I need the bearing for one end of a cross shaft that raises a camera on a sewer crawler. Measure everything from the shaft's middle plane. The shaft is 14.96 mm and carries an O-ring, 12.5 x 1.5, in a groove from 25 to 27 mm. The bearing goes in from outside, over the shaft with that ring already on it. The housing wall runs from 17.5 to 28 mm and has a plain 20 H7 hole with a 0.5 mm chamfer at its outer mouth. Inside, a lever's face turns at 15.2 mm. Outside, an arm's face turns at 31 mm. Your part locates both of them sideways. Keep within 25 mm diameter outside the wall, as a lid lies 13 mm below the shaft's axis there.

The shaft swings 47 degrees in about 20 s, with up to 500 N radial load on this end. There is grease inside and up to 8 m of dirty water outside, and none may pass along the shaft or round your part. We fit two per machine set, 60 a year.

Slow swinging under load, with grease on one side, suits a plain bush, so I turn it from phosphor bronze. It runs from 15.4 to 30.8 mm, which leaves 0.2 mm to the lever and to the arm. Its ends serve as the thrust faces.

The shank is 20.04 mm for a press fit in the 20 mm hole. The bore is turned to 15.02 mm, because pressing closes it a little. A 24 mm flange stops it against the wall's outer face.

The shaft's O-ring seals directly in the bore, so the bore stays plain there, and a 0.5 mm chamfer at the inner end leads it over the ring. That leaves about 9 mm of bearing length inboard of the ring: 500/(15 x 9) = 3.7 MPa, which is low for bronze. A press fit alone is no reliable seal, so a groove 2 mm wide, from 22 to 24 mm, takes a second O-ring inside the wall. It leaves 1.2 mm of bronze under it.

CAD program (CadQuery, mm):

```python
"""Lift bush."""

import cadquery as cq

LEAD = 0.5  # lead-in of bores and shaft ends
SLIP = 0.02
PRESS = 0.04
CORD_GROOVE = {1.5: (2, 1.2), 2: (2.65, 1.55), 2.5: (3.3, 1.7)}  # O-ring cord: groove width and depth
ARM_Y = 31
TOWER_HALF = 28
NUT_HALF = 9
SLIDE_T = 6
LEVER_GAP = NUT_HALF + 0.2
LEVER_HALF = LEVER_GAP + SLIDE_T
LIFT_SHAFT_D = 15
LIFT_BUSH_D = 20
LIFT_BUSH_FLANGE = 24
LIFT_BUSH_RING_AT = 22


start, end = LEVER_HALF + 0.2, ARM_Y - 0.2  # the lever and the arm run against its ends
bore, shank = LIFT_SHAFT_D + SLIP, LIFT_BUSH_D + PRESS  # the bore closes by as much when it is pressed in
bush = (
    cq.Workplane("XZ")
    .polyline([
        (bore / 2, start + LEAD),
        (bore / 2 + LEAD, start),
        (shank / 2 - LEAD, start),
        (shank / 2, start + LEAD),
        (shank / 2, TOWER_HALF),
        (LIFT_BUSH_FLANGE / 2, TOWER_HALF),
        (LIFT_BUSH_FLANGE / 2, end - LEAD),
        (LIFT_BUSH_FLANGE / 2 - LEAD, end),
        (bore / 2, end),
    ])
    .close()
    .revolve(360, (0, 0), (0, 1))
)
groove = (
    cq.Workplane("XY", origin=(0, 0, LIFT_BUSH_RING_AT))
    .circle(LIFT_BUSH_FLANGE / 2)
    .circle((LIFT_BUSH_D - 2.5) / 2)
    .extrude(CORD_GROOVE[1.5][0])
)

result = bush.cut(groove)
```
